M12 bolts cross the two uprights of an equipment hoop and clamp each in its socket. The uprights are hollow, 40 mm square with 4 mm walls, and the bolts would squeeze them flat. Design what goes inside to take the clamping force.

- Each bolt runs square through the middle of the upright and is tightened to 35 kN.
- The upright slides into a socket of 41 mm inside, so nothing may stand out from its sides.
- The piece has to stay in place when the hoop is lifted off. The holes in the upright will be cut to suit it.

Each machine has four of these joints, so 80 pieces a year. They sit outdoors in wet and mud.

A short tube round the bolt carries the squeeze straight from one side to the other. It is 40 mm long, exactly the upright's width, so it still slides in, and bears on both socket walls once the bolt has drawn them close.

The bore is 13 mm, to pass an M12 bolt. With 20 mm outside, the wall is 3.5 mm and the section π/4 × (20² − 13²) = 181 mm². At 35 kN that is 193 MPa, below the 235 of plain S235. A 2.5 mm wall round the same bore would see 287 MPa and shorten.

It is sawn from stock tube, with no further machining, put through the upright and welded at its ends, which also holds it when the bolt is out. The welds are ground flush. The upright is powder-coated afterwards.

CAD program (build123d, mm):

```python
"""Post crush tube."""

from build123d import *

CRUSH_D = 20
CRUSH_WALL = 3.5
HOOP_TUBE = 40


def circles(d, *centres):
    with BuildSketch() as sketch:
        with Locations(*centres):
            Circle(d / 2)
    return sketch.sketch


def plate(shape, thickness, *holes):
    """A flat plate, less its holes."""
    with BuildPart() as part:
        with BuildSketch():
            add(shape)
            for hole in holes:
                add(hole, mode=Mode.SUBTRACT)
        extrude(amount=thickness)
    return part.part


d = CRUSH_D
bore = CRUSH_D - 2 * CRUSH_WALL
height = HOOP_TUBE

result = plate(circles(d, (0, 0)), height, circles(bore, (0, 0)))
```
